Please fix the outline of the transmit optics for a 10 Gb/s, 850 nm transceiver, 50,000 a year. Use the LC port's axis, with x measured from the module's nose (mm).

The 1.25 ferrule must stop at x 12.8. Two saddles of 2.95 bore hold the unit at x 12.6–14.4 and 16.4–18.6. Between them is a pocket 4.65 wide, where a conductive O-ring of 1.0 cord must be squeezed to 0.8 against the front saddle and push the unit back onto the rear one. Behind x 18.6 there is 5.8 diameter of room to x 22.2, and the floor is 3.5 below the axis. The circuit board starts at x 25; its solder pads face the floor, 0.7 above the axis, and end by x 28. The board may sit a tenth or two out of place, and no plugging force may reach the solder.

This is a bought subassembly: VCSEL, monitor diode, lens and sleeve, with a flex tail. I only choose an outline that the saddles can hold.

The sleeve is 2.9 in diameter, 0.05 under the bore. It starts at x 8.8 and has a 1.25 bore 4.0 deep, so the bore's floor is the ferrule's stop at 12.8.

A 4.4 flange runs from x 15.2 to 16.4. Its front face leaves 0.8 for the O-ring, and its rear face bears on the rear saddle, which takes the plugging force. A 2.9 neck passes through that saddle to a 5.4 can, x 18.9 to 22.

The tail is 0.15 thick and 4.8 wide. It drops behind the can, loops 2.2 back with 0.9 bends and rises to the board's lower face, overlapping it by 2.6. The loop flexes when the board sits out of place, so the solder isn't loaded.

The part in OpenSCAD (millimetres):

```openscad
// TOSA.

$fn = 96;

COVER_T = 1.6;
PORT = 4.69;
FERRULE_D = 1.25;
AXIS_Z = -PORT / 2;
CATCH_X = 2.9;
BAY_END = 12.6;
FERRULE_STOP = CATCH_X + 9.9;
SLEEVE_D = 2.9;
SLEEVE_BORE_L = 4;
FLANGE_D = 4.4;
CAN_D = 5.4;
CAN_X = 18.9;
CAN_END = 22;
SADDLES = [[BAY_END, 14.4], [16.4, 18.6]];
COLLAR_GAP = 0.8;
FLEX_T = 0.15;
FLEX_W = 4.8;
FLEX_TOP = 1.6;
FLEX_LOOP = 2.2;
FLEX_R = 0.9;
FLEX_END = 27.6;
BOARD_T = 1;
BOARD_Z = COVER_T - 2.25;
PARTS_Z = BOARD_Z - BOARD_T;
CHAMFER = 0.25;

// points of an arc about c, from angle a to angle b
function arc(c, r, a, b, n = $fn / 4) =
    [for (i = [0:n]) let (w = a + (b - a) * i / n) c + r * [cos(w), sin(w)]];

// TOSA or ROSA as sold, about its axis: LC sleeve, flange, groove, TO-46 can and flex tail
steps = [
    [FERRULE_STOP - SLEEVE_BORE_L, SLEEVE_D],
    [SADDLES[0][1] + COLLAR_GAP, FLANGE_D],
    [SADDLES[1][0], SLEEVE_D],
    [CAN_X, CAN_D]
];

module optics() {
    front = steps[0][0];
    rotate([0, 90, 0])
        rotate_extrude()
            polygon(concat(
                // ferrule bore and the chamfered mouth of the sleeve
                [
                    [0, FERRULE_STOP],
                    [FERRULE_D / 2, FERRULE_STOP],
                    [FERRULE_D / 2, front + CHAMFER],
                    [FERRULE_D / 2 + CHAMFER, front],
                    [SLEEVE_D / 2 - CHAMFER, front],
                    [SLEEVE_D / 2, front + CHAMFER]
                ],
                // shoulders between the steps
                [for (i = [1:len(steps) - 1], d = [steps[i - 1][1], steps[i][1]])
                    [d / 2, steps[i][0]]],
                [[CAN_D / 2, CAN_END], [0, CAN_END]]
            ));
}

module flex() {
    x = CAN_END + FLEX_T / 2;
    z = PARTS_Z - AXIS_Z - FLEX_T / 2;
    x2 = x + FLEX_LOOP;
    low = -CAN_D / 2;
    t = FLEX_T / 2;

    // centres of the three bends
    bend1 = [x + FLEX_R, low + FLEX_R];
    bend2 = [x2 - FLEX_R, low + FLEX_R];
    bend3 = [x2 + FLEX_R, z - FLEX_R];

    rotate([90, 0, 0])
        linear_extrude(FLEX_W, center = true)
            polygon(concat(
                // outer side of the loop, down from the top and out to the tail's end
                [[CAN_END, FLEX_TOP]],
                arc(bend1, FLEX_R + t, 180, 270),
                arc(bend2, FLEX_R + t, 270, 360),
                arc(bend3, FLEX_R - t, 180, 90),
                [[FLEX_END, z - t]],
                // and back along the other side
                [[FLEX_END, z + t]],
                arc(bend3, FLEX_R + t, 90, 180),
                arc(bend2, FLEX_R - t, 360, 270),
                arc(bend1, FLEX_R - t, 270, 180),
                [[x + t, FLEX_TOP]]
            ));
}

union() {
    optics();
    flex();
}
```
